We need 1,920 spools a year for the forearm of a robot hand. Each winds in one tendon while it pays out another, and both leave upward, from opposite sides.

Measure from the spool's middle. A 7 x 11 x 3 ball bearing stands on each side, its inner face 5.2 mm out; the inner ring is 8.05 over its shoulder. At one end a servo's 25-tooth spline, 4.95 over the tips, reaches to 5.1 mm from the middle. It delivers 0.86 N m at peak and must carry torque only. The spool goes in through the 11 mm bore of the near bearing's seat.

The tendons are 0.7 mm polyethylene braid, which breaks at 1,100 N, or 550 N in a knot, and shouldn't bend round less than ten diameters. Each moves up to 13.6 mm. A technician ties them with the spool in hand. Air is dry and clean.

The smallest drum gives the tendon the most pull, so I take the limit: a 7 mm core, 7.7 on the line's centre. Peak pull is 0.86 / 0.00385 = 223 N, and full travel is 203 degrees.

The knot is the weak point. Each lies in a 2.6 x 2.8 pocket under the drum's face, and its line leaves opposite by a mouth of radius 1. About two and a half turns always stay on; at a friction of 0.1 they leave the knot a fifth of the pull. Both lines wind outward from the middle, and the 8.6 mm drum holds three turns of each.

I turn it from 7075, with a 7 mm journal at each end. Flanges of 9.4 pass the 11 mm bore, and shoulders of 7.9 touch only the inner rings. The spline is broached with 0.04 play a side, so the bearings locate the spool and the servo only turns it. A relief past the teeth takes the chips.

CAD program (CadQuery, mm):

```python
"""Spool. About its middle. Both tendons wind outward from there, so the running turns stay clear of knots and mouths."""

import math
import cadquery as cq

LEAD = 0.3
TENDON_D = 0.7
SPLINE_TEETH, SPLINE_D, SPLINE_TOP = 25, (4.42, 4.95), 4.2  # the 25-tooth servo spline
TRAY_Y = (5.2, 9.3)
BEARING = (7, 8.05, 11, 3)  # MR117ZZ: bore, over the inner ring, outside, width; the one beside the loaded tendon carries 93 N rated and 176 N at peak, of 202 N static
JOURNAL_FITS = (0.004, -0.006)  # k5 at the servo, g5 at the far end
SPLINE_PLAY, SPLINE_HOLE, SPLINE_FLOOR, CHIP_ROOM = 0.04, 4.55, SPLINE_TOP - TRAY_Y[1] + LEAD, 1
SPOOL_CORE, SPOOL_D, DRUM_W, SHOULDER = 10 * TENDON_D, 9.4, 8.6, (7.9, 0.3)
TIE_Y = 1.7
TIE_HOLE = 1
BELL_R = 1
BELL_TOP = 3.15
KNOT_POCKET = (2.6, 2.8)


def polar(radius, angle):
    """A point at that radius and angle, counted from the sketch's second axis toward its first."""
    return radius * math.sin(math.radians(angle)), radius * math.cos(math.radians(angle))


def spline_outline(play=0.0):
    return [polar(SPLINE_D[k % 2] / 2 + play, 180 * k / SPLINE_TEETH) for k in range(2 * SPLINE_TEETH)]


def spool_end(side):
    """Outline of the end at the servo (side -1) or the far one (1), from the journal to the rim."""
    journal, shoulder, end = (BEARING[0] + JOURNAL_FITS[side > 0]) / 2, TRAY_Y[0], TRAY_Y[0] + BEARING[3]
    half = [(journal - LEAD, end), (journal, end - LEAD), (journal, shoulder), (SHOULDER[0] / 2, shoulder), (SHOULDER[0] / 2, shoulder - SHOULDER[1]), (SPOOL_D / 2, shoulder - SHOULDER[1])]
    return [(radius, side * z) for radius, z in half]


drum = [
    (SPOOL_D / 2, -DRUM_W / 2),
    (SPOOL_CORE / 2, -DRUM_W / 2),
    (SPOOL_CORE / 2, DRUM_W / 2),
    (SPOOL_D / 2, DRUM_W / 2),
]
rim = [*spool_end(-1), *drum, *reversed(spool_end(1))]
end = rim[0][1]
spool = cq.Workplane("XZ").polyline([(0, end), *rim, (0, -end)]).close().revolve()

servo_end = cq.Workplane("XY", origin=(0, 0, end))
spool = spool.cut(servo_end.polyline(spline_outline(SPLINE_PLAY)).close().extrude(SPLINE_FLOOR - end))
spool = spool.cut(servo_end.circle(SPLINE_HOLE / 2).extrude(SPLINE_FLOOR - end + CHIP_ROOM))

for z in (-TIE_Y, TIE_Y):
    pocket = (
        cq.Workplane("XZ", origin=(0, -SPOOL_CORE / 2, z))
        .circle(KNOT_POCKET[0] / 2)
        .extrude(-KNOT_POCKET[1])
    )
    tie = (
        cq.Workplane("XY", origin=(0, 0, z))
        .moveTo(0, -SPOOL_D)
        .lineTo(TIE_HOLE / 2, -SPOOL_D)
        .lineTo(TIE_HOLE / 2, BELL_TOP - BELL_R)
        .tangentArcPoint((BELL_R, BELL_R))
        .lineTo(TIE_HOLE / 2 + BELL_R, SPOOL_D)
        .lineTo(0, SPOOL_D)
        .close()
        .revolve(360, (0, 0), (0, 1))
    )
    spool = spool.cut(pocket).cut(tie)

result = spool
```
